In a powered leg joint, a belt pulley drives the wave generator of a strain-wave reducer. The shaft between them is wanted, 160 a year. Heights are from the lower bearing's lower face.

- Bearings 12 x 21 x 5 at 0 to 5 and 24.5 to 29.5; inner rings pressed on.
- Wave generator: bore 24, heights 7.5 to 14, four M3 threads on a 30 mm circle, screwed from above.
- Lip seal for a 14 mm shaft at 20.5 to 24.5; its housing starts at 20.5, and the screw heads are 3 high.
- Pulley: bore 10, hub from 31.1 to 39, parallel key 3 x 3 x 6, held by an M3 screw and washer on the shaft's end.
- Torque 1.8 N m peak, 2000 rpm, belt pull about 75 N.
- Grease on the reducer's side of the seal.

Torque hardly matters here: 1.8 N m on the 10 mm pulley seat is 9 MPa before the keyway. The seal and the two pressed bearings decide, because they need hard, round, smooth seats. So the shaft is turned from 42CrMo4, quenched and tempered. That gives only about 30 HRC, and a lip seal's track should have 45 or more, so the seal land is induction-hardened to at least 50 HRC. Then the journals and the seal land are ground.

The journals are 12.01 mm for a light press. Between them the 14 mm land gives both bearings a shoulder and the seal its track. A 37 mm collar, 2.5 thick, sits on the wave generator, with a 23.98 mm pilot below it for centring. The M3 heads on the collar end at 19.5, which is 1 mm short of the seal's housing.

The pulley seat ends 0.2 mm below the hub's face, so the end washer clamps the hub and not the shaft. The keyway runs out at that end. A 7 mm bore, 24 deep from the lower end, takes out weight and stops 5.3 mm short of the end thread's core hole.

The part in build123d (millimetres):

```python
"""Input shaft. The lower bearing's lower face lies at z = 14.5, so heights here are 14.5 more than the brief's."""

import math
from build123d import *

PITCH = {3: 0.5, 4: 0.7, 5: 0.8, 6: 1, 8: 1.25, 16: 1, 18: 1}
CLEAR = {3: 3.4, 4: 4.5, 5: 5.5, 6: 6.6, 8: 8.4}
LEAD_IN = 0.4
SPLINE_Z = 19.5
WAVE_BORE, WAVE_Z, WAVE_PCR = 24, (22, 28.5), 15
INPUT_BEARING, SEAL = (12, 21, 5), (14, 22, 4)
BEARING_Z, TIGHT = (14.5, 39), 0.01
COLLAR_Z, SHAFT_HOLLOW = 31, (7, 24)
SEAT_D, SEAT_Z, HUB_Z, END_THREAD = 10, 45.6, 53.5, 8.5
KEY_W = 3
KEY_DEPTH = 1.8
KEY_Z = 47
UP, DOWN = (0, 0, 1), (0, 0, -1)
FOOTED = (Align.CENTER, Align.CENTER, Align.MIN)


def polar(radius, angle, centre=(0, 0)):
    return (centre[0] + radius * math.cos(math.radians(angle)), centre[1] + radius * math.sin(math.radians(angle)))


def bolt_circle(radius, count, start=0, centre=(0, 0)):
    return [polar(radius, start + 360 * k / count, centre) for k in range(count)]


def facing(at, way):
    """A place at a point, with its z along a direction."""
    return Plane(origin=at, z_dir=way).location


def figure(corners, plane=Plane.XY):
    """A closed outline through corners (u, v) or (u, v, radius)."""
    if sum(a[0] * b[1] - a[1] * b[0] for a, b in zip(corners, corners[1:] + corners[:1])) < 0:
        corners = corners[::-1]
    with BuildSketch(plane) as outline:
        Polygon(*[c[:2] for c in corners], align=None)
        for u, v, radius in (c for c in corners if len(c) == 3):
            fillet(outline.vertices().sort_by_distance((u, v, 0))[0], radius)
    return outline.sketch


def lathe(corners, mode=Mode.ADD):
    """Revolves a half section (radius, z) about Z, in the part at hand."""
    revolve(figure(corners, Plane.XZ), Axis.Z, mode=mode)


def holes(mouths, way, diameter, depth):
    with Locations(*[facing(at, way) for at in mouths]):
        Cylinder(diameter / 2, depth, align=FOOTED, mode=Mode.SUBTRACT)


def tapped(mouths, way, size, depth):
    """Blind threads; the core hole goes two pitches deeper."""
    holes(mouths, way, size, depth)
    holes(mouths, way, size - PITCH[size], depth + 2 * PITCH[size])


def at_z(spots, z):
    return [(x, y, z) for x, y in spots]


AXIS = [(0, 0)]
WAVE_SPOTS = bolt_circle(WAVE_PCR, 4, 45)


def pulley_seat():
    """Keyway and end thread of a shaft that carries a pulley."""
    with BuildSketch(Plane.YZ.offset(SEAT_D / 2 - KEY_DEPTH)) as keyway:
        with Locations((0, KEY_Z + 6)):
            SlotOverall(12, KEY_W, rotation=90)
    extrude(keyway.sketch, KEY_W, mode=Mode.SUBTRACT)
    tapped([(0, 0, HUB_Z - 0.2)], DOWN, 3, END_THREAD)


JOURNAL_R = (INPUT_BEARING[0] + TIGHT) / 2
SHAFT_END = [(JOURNAL_R, SEAT_Z - 0.3), (5.7, SEAT_Z), (SEAT_D / 2 - 0.01, SEAT_Z), (SEAT_D / 2 - 0.01, HUB_Z - 0.2 - LEAD_IN), (SEAT_D / 2 - 0.01 - LEAD_IN, HUB_Z - 0.2), (0, HUB_Z - 0.2)]

journal, land, pilot, low = JOURNAL_R, SEAL[0] / 2, WAVE_BORE / 2 - 0.01, BEARING_Z[0]
with BuildPart() as shaft:
    lathe([(0, low), (journal - LEAD_IN, low), (journal, low + LEAD_IN), (journal, SPLINE_Z), (land, SPLINE_Z), (land, WAVE_Z[0] + 2),
           (pilot - LEAD_IN, WAVE_Z[0] + 2), (pilot, WAVE_Z[0] + 2 + LEAD_IN), (pilot, WAVE_Z[1]), (18.5, WAVE_Z[1]), (18.5, COLLAR_Z), (land, COLLAR_Z),
           (land, BEARING_Z[1] - 0.6), (land - 0.3, BEARING_Z[1]), (journal, BEARING_Z[1])] + SHAFT_END)
    holes(at_z(WAVE_SPOTS, COLLAR_Z), DOWN, CLEAR[3], COLLAR_Z - WAVE_Z[1])
    holes(at_z(AXIS, low), UP, *SHAFT_HOLLOW)
    pulley_seat()

result = shaft.part
```
